This piece centres a rotary table's platter in its body and holds tools or centres in the middle. All heights are from the platter's underside.

- Platter: 33 mm thick, with a 36 mm bore and four M5 screws from below on a 48 mm circle. The top 5 mm of the bore must stay free.
- Worm wheel: 60 mm bore, to be centred on this piece, within 13 mm below the datum.
- Body: honed 36 mm bore, from 15 to 41 mm below.
- Retaining plate: its top face lies 41.03 mm below. Four M4 screws on a 26 mm circle pull it up, and four set screws between them push against the spindle's end to set the play.
- Tooling: Morse 2 shank, 64 mm long.
- Oil drips from the platter at radius 22, midway between two M5 screws, and must reach the body's bore.
- Upright, it carries 500 N sideways and 0.55 kN of pull.

A Morse socket is knocked and twisted by tool shanks, and the outside runs in an iron bore. The spindle is therefore turned from case-hardening steel, hardened, and ground on the spigot, the journal, the flange and in the socket.

Length is the main problem. From the datum down to the retaining plate there is only about 40 mm, too short for a 64 mm shank. A spigot rises 26 mm into the platter and brings the socket to 66.5 mm, and it still leaves 7 mm of the platter's bore free.

The flange is 60 mm across and 8 mm thick. Its rim centres the wheel, and the four screws draw its top face up against the platter. Reliefs 2 mm wide on both sides of the flange let the grinding wheel run out.

The lower end stops 0.5 mm short of the retaining plate, which gives the set screws a gap to adjust. Four 2 mm holes at radius 22 pass the oil; with four, one lies under the drip whichever way the spindle is screwed on.

CAD program (OpenSCAD, mm):

```openscad
// Spindle.

$fn = 96;

PITCH = 0.7;  // M4, ISO metric coarse
CORE = 3.3;
CLEAR = 5.5;  // for M5
LOCATING = 0.02;
END_PLAY = 0.03;
HONED = 0.015;
RELIEF_W = 2;  // at shoulders; rounded on hardened pieces
RELIEF_DEEP = 0.9;
RELIEF_R = 0.75;
RING_Z = 53;
RECESS_Z = 12;
DRIP_R = 22;
DRIP_D = 2;
SPINDLE_D = 36;
SPIGOT_H = 26;
SPINDLE_FLANGE_D = 60;
SPINDLE_FLANGE_T = 8;
SPINDLE_PCD = 48;
RETAINER_Z = RECESS_Z - RING_Z - END_PLAY;
JACK_GAP = 0.5;
SPINDLE_END = RETAINER_Z + JACK_GAP;
MORSE_D = 17.78;  // Morse 2 socket, ISO 296
MORSE_TAPER = 0.05;
MORSE_SMALL_D = MORSE_D - MORSE_TAPER * (SPIGOT_H - SPINDLE_END);
RETAINER_PCD = 26;
RETAINER_D = 4;
RETAINER_THREAD = 8;
eps = 1;

// Corners [r, z] of a half section; a corner [r, z, c] is broken by c.
function chamfered(points) = [
    for (k = [0 : len(points) - 1])
        let (n = len(points), p = points[k], corner = [p[0], p[1]])
        each len(p) == 2 ? [corner] : [
            for (other = [points[(k + n - 1) % n], points[(k + 1) % n]])
                let (step = [other[0], other[1]] - corner)
                corner + p[2] * step / norm(step)
        ]
];

// The inner corners, all in the relief grooves, are rounded.
module half_section(points) {
    offset(r = -RELIEF_R)
        offset(delta = RELIEF_R)
            polygon(chamfered(points));
}

function drill_depth(thread) = thread + 2 * PITCH;

// A blind thread with its core hole, open at z = 0.
module tapped(d, thread) {
    translate([0, 0, -thread])
        cylinder(d = d, h = thread + eps);
    translate([0, 0, -drill_depth(thread)])
        cylinder(d = CORE, h = drill_depth(thread));
}

module polar(r, count, start = 0) {
    for (k = [0 : count - 1])
        rotate([0, 0, start + k * 360 / count])
            translate([r, 0, 0])
                children();
}

module flange_hole(d) {
    translate([0, 0, -SPINDLE_FLANGE_T - eps])
        cylinder(d = d, h = SPINDLE_FLANGE_T + 2 * eps);
}

spigot = (SPINDLE_D - LOCATING) / 2;
journal = (SPINDLE_D - HONED) / 2;
flange = (SPINDLE_FLANGE_D - LOCATING) / 2;
neck = SPINDLE_D / 2 - RELIEF_DEEP;
under = -SPINDLE_FLANGE_T;

spindle_section = [
    [MORSE_SMALL_D / 2, SPINDLE_END],
    [journal, SPINDLE_END, 0.8],
    [journal, under - RELIEF_W],
    [neck, under - RELIEF_W],
    [neck, under],
    [flange, under, 0.8],
    [flange, 0, 0.5],
    [neck, 0],
    [neck, RELIEF_W],
    [spigot, RELIEF_W],
    [spigot, SPIGOT_H, 0.4],
    [MORSE_D / 2, SPIGOT_H, 1]
];

module spindle() {
    difference() {
        rotate_extrude($fn = 192)
            half_section(spindle_section);
        polar(SPINDLE_PCD / 2, 4)
            flange_hole(CLEAR);
        polar(DRIP_R, 4, 45)  // one of them always lies under the platter's oil way
            flange_hole(DRIP_D);
        translate([0, 0, SPINDLE_END])
            rotate([180, 0, 0])
                polar(RETAINER_PCD / 2, 4, 45)
                    tapped(RETAINER_D, RETAINER_THREAD);
    }
}

spindle();
```
